This panel closes the front of a thin-walled nylon tub that covers a drone's fuel cell. When the tub comes off, the panel comes with it. Datum: the tub's front edge, the centre plane, and the underside of the hood above.

- Tub: 160 mm wide, 127 mm deep, walls 1.2 mm. At the floor its corners are cut off, towards a front 100 mm wide and 2 mm ahead of the edge. Honeycomb air vents in these corners start 0.6 mm behind the edge, and six air slots cut into the floor's edge within 32 mm of the centre. All must stay open.
- Hood: its rim reaches 31 mm ahead of the edge. The rim is 128 mm wide there and slants back to full width 17 mm ahead.
- Two 2.9 mm screws fix the panel to the hood's sides, 10.5 mm ahead and 8 mm deep.
- Inside, a gas valve reaches 7 mm ahead of the edge, 65 mm left and 18 mm deep. A 6 mm hose beside it reaches nearly as far.
- Circuit boards start right behind the edge, lower down. Their tray reaches 0.3 mm ahead of it, up to 42 mm off the centre.
- Light rain, no load but its own. 100 a year.

The hood overhangs the tub by 31 mm, so the panel has to link two different outlines. Low down it is a flat wall 2 mm ahead of the edge. Between 48 and 22 mm below the hood it slopes forward, and from there it rises straight to the rim. The valve and its hose sit behind this bulge.

I sinter it in PA12, the tub's own material, so that both take the same adhesive and move alike with heat. No tool is needed for 100 a year. The wall is 1.2 mm.

A butt joint of two 1.2 mm edges would be weak. From 45 mm off the centre outward, a lap therefore runs 2.5 mm behind the tub's wall, with a 0.1 mm gap for adhesive. The corner vents are cut through the lap too, so they stay open. The middle has no lap, which keeps the floor's air slots open and leaves the boards' tray its room. A 0.3 mm gap shows at the seam and takes up print tolerance.

Two 3.2 mm holes take the hood's screws.

CAD program (FreeCAD, mm):

```python
"""Tub front. Forward is -y and left is +x. The tub's front edge is at y = -104, the centre plane at x = 0, the hood's underside at z = 290."""

import math

import FreeCAD as App
import Part
from FreeCAD import Vector

GLUE = 0.1  # bond gap between the lap and the tub's wall
THIN = 1.2
SEAM_GAP = 0.3
BOX_HALF = 80
BOX_BOTTOM = 163
BOX_TOP = 290
BOX_REAR = 100
BOX_ROWS = [(BOX_BOTTOM, -106, 50, -86), (242, -106, 50, -86), (268, -135, 64, -121), (BOX_TOP, -135, 64, -121)]  # height, front, its half width, start of the side
TUB_SPLIT, TUB_LAP, TUB_LAP_X = -104, 2.5, 45  # the seam round the tub's front panel; a lap behind it is glued, from that x outward
HONEY = 9
HONEY_PITCH = 10.8
HONEY_Z = 222
LID_SCREW_Y, LID_SCREW_Z = -114.5, 282

BEVEL = Vector(BOX_HALF - BOX_ROWS[0][2], BOX_ROWS[0][3] - BOX_ROWS[0][1], 0)  # along a front corner face of the tub


def outline(points, z, radius):
    """A polygon at a height, its corners rounded."""
    corners = [Vector(x, y, z) for x, y in points]
    arcs = []
    for i, corner in enumerate(corners):
        before = (corners[i - 1] - corner).normalize()
        after = (corners[(i + 1) % len(corners)] - corner).normalize()
        half_angle = before.getAngle(after) / 2
        reach = radius / math.tan(half_angle)
        middle = corner + (before + after).normalize() * (radius / math.sin(half_angle) - radius)
        arcs.append((corner + before * reach, middle, corner + after * reach))
    edges = []
    for arc, following in zip(arcs, arcs[1:] + arcs[:1]):
        edges.append(Part.Arc(*arc).toShape())
        edges.append(Part.LineSegment(arc[2], following[0]).toShape())
    return Part.Wire(edges)


def both_sides(half):
    return [*half, *((-x, y) for x, y in reversed(half))]


def block(x, y, z):
    """A box between two values on each axis."""
    return Part.makeBox(x[1] - x[0], y[1] - y[0], z[1] - z[0], Vector(x[0], y[0], z[0]))


def tub_plan(row, wall=0):
    z, front, flat, side = row
    half = [(flat - 0.35 * wall, front + wall), (BOX_HALF - wall, side + 0.5 * wall), (BOX_HALF - wall, BOX_REAR - wall)]
    return outline(both_sides(half), z, 5 - wall)


def tub_body(wall=0):
    rows = [(z + wall * rise, *rest) for (z, *rest), rise in zip(BOX_ROWS, (1, 0.4, 0.4, 0))]
    return Part.makeLoft([tub_plan(row, wall) for row in rows], True, True)


def honeycomb(origin, along, middle, bottom, columns, rows):
    """Upright hexagons on a vertical plane that runs along a direction."""
    radius = HONEY / 2 / math.cos(math.radians(30))
    cells = []
    for j in range(rows):
        for i in range(columns - j % 2):
            x = middle + HONEY_PITCH * (i - (columns - 1 - j % 2) / 2)
            z = bottom + HONEY_PITCH * 0.866 * j
            points = []
            for k in range(6):
                angle = math.radians(30 + 60 * k)
                points.append(origin + along * (x + radius * math.cos(angle)) + Vector(0, 0, z + radius * math.sin(angle)))
            cells.append(Part.Face(Part.makePolygon(points + points[:1])))
    return cells


CORNER_VENTS = []
for side in (1, -1):
    origin = Vector(side * (BOX_ROWS[0][2] + BEVEL.x / 2), BOX_ROWS[0][1] + BEVEL.y / 2, 0)
    along = Vector(BEVEL.x, side * BEVEL.y, 0).normalize()
    outward = Vector(side * BEVEL.y, -BEVEL.x, 0).normalize()
    CORNER_VENTS += [cell.extrude(outward * -3) for cell in honeycomb(origin, along, 2 * side, HONEY_Z - 18, 3, 4)]

screw_holes = [Part.makeCylinder(3.2 / 2, 4, Vector(side * (BOX_HALF + 1), LID_SCREW_Y, LID_SCREW_Z), Vector(-side, 0, 0)) for side in (1, -1)]

laps = [block(sorted((side * TUB_LAP_X, side * 99)), (TUB_SPLIT - TUB_LAP, TUB_SPLIT + TUB_LAP), (BOX_BOTTOM, BOX_TOP)) for side in (1, -1)]
front = tub_body()
front = front.cut(block((-99, 99), (TUB_SPLIT - SEAM_GAP, 200), (BOX_BOTTOM, BOX_TOP)))
front = front.cut(tub_body(THIN).cut(laps))
front = front.fuse([tub_body(THIN + GLUE).common(lap) for lap in laps])
front = front.cut(tub_body(2 * THIN + GLUE))
front = front.cut([*CORNER_VENTS, *screw_holes])

result = front.removeSplitter()
Part.show(result)
```
